On the right side of a desktop laser engraver, one plate has to fill an opening in a 2.5 mm aluminium wall and frame the switch and sockets behind it. The opening is 14 mm high and runs from the machine's front edge to 81 mm back, where its corners have a 2 mm radius. From the front edge and the opening's mid-height, the plate takes a snap-in rocker switch with a 15 x 8.6 mm body at 14 mm, a microSD socket (13.6 x 2 mm) at 34.5 mm and 2 mm up, an upright USB-C socket (8.9 x 3.2 mm) at 45.5 mm, a 5.5 mm supply plug at 55 mm, both about 0.5 mm up, and a USB-A socket (13 x 5.7 mm) at 70.5 mm. Behind the wall, the frame's front face takes up the first 2.5 mm, the sockets' board begins at 27 mm and ends 1.5 mm short of the wall, and the supply socket, 9 mm wide, touches the plate's back. Pupils push plugs in daily; 3,000 plates a year.

Five openings of different shapes in a small visible plate would be slow to machine 3,000 times a year, so it is moulded in ABS, which also insulates the sockets.

It is 2.5 mm thick and flush with the wall. A gap of 0.1 mm above, below and at the rear end lets it slide in. Two lips behind the wall, 1.2 mm thick, overlap its edges by 1.1 mm; they give the adhesive an area to hold and stop the plate from being pulled out. They begin at 4 mm, clear of the frame's front face, and end at 41.5 mm, ahead of the USB-C socket. They can't stop a push, though, and the rear half has none: with the lips alone bonded, a plug that misses the USB-A socket and presses on the plate with 30 N would tilt it over the supply socket's rear edge, and put 30 x 29 / 18 = 48 N on that socket's solder joints. So the adhesive also fills the 0.1 mm gap from 41.5 mm to the rear end. It is thin, and is run in from behind once the plate has slid home, before the board goes in. Along the upper and lower edges that adds 2 x 37 x 2.5 = 185 mm², which at a cautious 2 MPa holds 370 N.

The openings leave 0.25 to 0.5 mm round each socket or plug, since the sockets are soldered to a board and their places vary a little. The rocker's hole, 15.2 x 8.8 mm, is closer because the switch snaps into it. The tightest spot is above the USB-C slot, where 1.5 mm of plate remain.

The model, in build123d:

```python
"""Port plate."""

from functools import cache
from build123d import *

WALL = 2.5
SIDES = (-1, 1)
PORT_L, PORT_LO, PORT_HI = 81, 66, 80
ROCKER_Y, CARD_Y, USB_C_Y, JACK_Y, USB_A_Y = 14, 34.5, 45.5, 55, 70.5
CUT = Mode.SUBTRACT


def span(x0, x1, y0, y1, mode=Mode.ADD):
    """A rectangle between these limits, in the sketch that is being drawn."""
    with Locations(((x0 + x1) / 2, (y0 + y1) / 2)):
        Rectangle(abs(x1 - x0), abs(y1 - y0), mode=mode)


def disc(x, y, d, mode=Mode.ADD):
    with Locations((x, y)):
        Circle(d / 2, mode=mode)


def block(x0, x1, y0, y1, z0, z1, mode=Mode.ADD):
    with Locations(((x0 + x1) / 2, (y0 + y1) / 2, (z0 + z1) / 2)):
        Box(abs(x1 - x0), abs(y1 - y0), abs(z1 - z0), mode=mode)


ROCKER_HOLE, PORT_PLAY = (15.2, 8.8), 0.1       # adhesive fills the play from the lips' rear end on


@cache
def make_port_plate():
    """x runs to the rear and z outward from the wall's inner face. The openings take microSD, USB-C, a 5.5 plug and USB-A."""
    half = (PORT_HI - PORT_LO) / 2 - PORT_PLAY
    with BuildPart() as p:
        with BuildSketch() as face:
            span(0, PORT_L - PORT_PLAY, -half, half)
            fillet(face.vertices().group_by(Axis.X)[-1], 2)
            with Locations((ROCKER_Y, 0)):
                Rectangle(*ROCKER_HOLE, mode=CUT)
            with Locations((CARD_Y, 2)):
                RectangleRounded(14.2, 2.6, 0.5, mode=CUT)
            with Locations((USB_C_Y, 0.5)):
                SlotOverall(9.8, 3.9, rotation=90, mode=CUT)
            disc(JACK_Y, 0.5, 6.4, CUT)
            with Locations((USB_A_Y, 0)):
                RectangleRounded(13.6, 6.2, 0.5, mode=CUT)
        extrude(amount=WALL)
        for k in SIDES:
            block(4, USB_C_Y - 4, k * (half - 1.6), k * (half + 1.2), -1.2, 0)      # bonded behind the wall
    return p.part


result = make_port_plate()
```
